This part holds a small gearmotor upright on a robot's deck and supports a circuit board at one screw. Two are needed a year.

Datum: the output shaft's axis, and the gearbox's inner face, away from the wheel.

- Gearbox: flat inner face, 23 high and 14 thick, with two 3.2 mm through holes 12.5 ahead of the shaft, 8.75 above and below it.
- Deck: its top is 11.5 below the shaft, with a pocket 1.6 deep for the foot. M3 screws come up from below, 4.25 in from the gearbox face, 0.5 ahead of and 7.5 behind the shaft.
- Circuit board: underside 18.5 above the shaft; M3 screw from above, 5 in from the face, 12.5 ahead.
- Room: 9.5 inward from the face; motors stand from 19 ahead and from 19 behind.
- Loads: 0.065 N m about the shaft; at worst 54 N upward at the wheel, 29 outboard of the face.
- All nuts must be held while their screws are turned.

Three screw directions and captive nuts in one small block suit printing. I use PLA and lay the gearbox face on the printer's bed, so the wheel's torque runs along the layers.

From the side it is an L, 8.5 mm thick. The upright is 10 mm wide, centred on the cross holes, and rises to the circuit board. The foot is 29.5 mm long and 7 mm high and sits in the deck's pocket.

The 54 N at the wheel tries to roll the foot over its inner edge. That pulls the two foot screws with 54 × 37.5 / 4.25 = 476 N together, so 3.6 mm of plastic stays under their nuts. The torque is mild: 65 / 17.5 = 3.7 N on each cross bolt.

Hexagonal traps, 5.8 across flats, hold the nuts. Those for the cross bolts open inward and leave a 3 mm web. The board's nut slides into a slot from the inner side until its corner stops it under the screw hole, with 2.4 mm of plastic above it.

CAD program (CadQuery, mm):

```python
"""Motor bracket."""

import math
import cadquery as cq

DISC_EDGE = 0.4
SEAT_DEPTH = 1.6
M3_HOLE = 3.4
NUT_TRAP_AF, NUT_TRAP_H, NUT_SLOT_H = 5.8, 3.4, 2.7
WHEEL_D = 65
GEARBOX_H = 23
BOLT_Y, BOLT_PITCH = -12.5, 17.5  # cross holes of the gearbox
BRACKET_T, BRACKET_WEB = 8.5, 3
BRACKET_Y = (-17.5, 12)
UPRIGHT_W, FOOT_H = 10, 7
BOARD_BOLT_X, NUT_ROOF = -5, 2.4  # the sensor board's screw in the upright, and the plastic over its nut
FOOT_BOLTS = (-0.5, 7.5)
SPACER_H = 30
AXLE_Z = WHEEL_D / 2
LOWER_TOP = AXLE_Z - GEARBOX_H / 2
SENSOR_Z = LOWER_TOP + SPACER_H
UPRIGHT_TOP = SENSOR_Z - AXLE_Z  # the brackets carry the sensor board, from the axle
FOOT_Z = -GEARBOX_H / 2 - SEAT_DEPTH  # the bracket's sole, from the axle
NUT_TRAP_D = 2 * NUT_TRAP_AF / math.sqrt(3)  # over the corners


def in_row(count, pitch):
    return [(k - (count - 1) / 2) * pitch for k in range(count)]


front, rear = BRACKET_Y
foot_top = FOOT_Z + FOOT_H
cross_bolts = [(BOLT_Y, z) for z in in_row(2, BOLT_PITCH)]
foot_bolts = [(y, 0) for y in FOOT_BOLTS]

bracket = (
    cq.Workplane("YZ")
    .polyline([
        (front, FOOT_Z),
        (rear, FOOT_Z),
        (rear, foot_top),
        (front + UPRIGHT_W, foot_top),
        (front + UPRIGHT_W, UPRIGHT_TOP),
        (front, UPRIGHT_TOP),
    ])
    .close()
    .extrude(-BRACKET_T)
    .edges("|X and (not <Z)")
    .fillet(2)
    .edges("|X and <Z")
    .chamfer(DISC_EDGE)
)
bracket = bracket.cut(
    cq.Workplane("YZ").pushPoints(cross_bolts).circle(M3_HOLE / 2).extrude(-BRACKET_T)
)

# traps for the cross bolts' nuts
bracket = bracket.cut(
    cq.Workplane("YZ")
    .workplane(offset=-BRACKET_WEB)
    .pushPoints(cross_bolts)
    .polygon(6, NUT_TRAP_D)
    .extrude(-BRACKET_T)
)

# traps for the foot's nuts
foot_plane = cq.Plane(origin=(-BRACKET_T / 2, 0, foot_top), xDir=(0, 1, 0), normal=(0, 0, 1))
bracket = bracket.cut(
    cq.Workplane(foot_plane).pushPoints(foot_bolts).polygon(6, NUT_TRAP_D).extrude(-NUT_TRAP_H)
)
bracket = bracket.cut(
    cq.Workplane(foot_plane).pushPoints(foot_bolts).circle(M3_HOLE / 2).extrude(-FOOT_H)
)

# slot for the sensor board's nut
slot_end = BOARD_BOLT_X + NUT_TRAP_D / 2  # the nut's corner stops on its end
bracket = bracket.cut(
    cq.Workplane("XY", origin=(slot_end - BRACKET_T / 2, BOLT_Y, UPRIGHT_TOP - NUT_ROOF))
    .rect(BRACKET_T, NUT_TRAP_AF)
    .extrude(-NUT_SLOT_H)
)
bracket = bracket.cut(
    cq.Workplane("XY", origin=(BOARD_BOLT_X, BOLT_Y, UPRIGHT_TOP))
    .circle(M3_HOLE / 2)
    .extrude(-(UPRIGHT_TOP - BOLT_PITCH / 2))
)

result = bracket
```
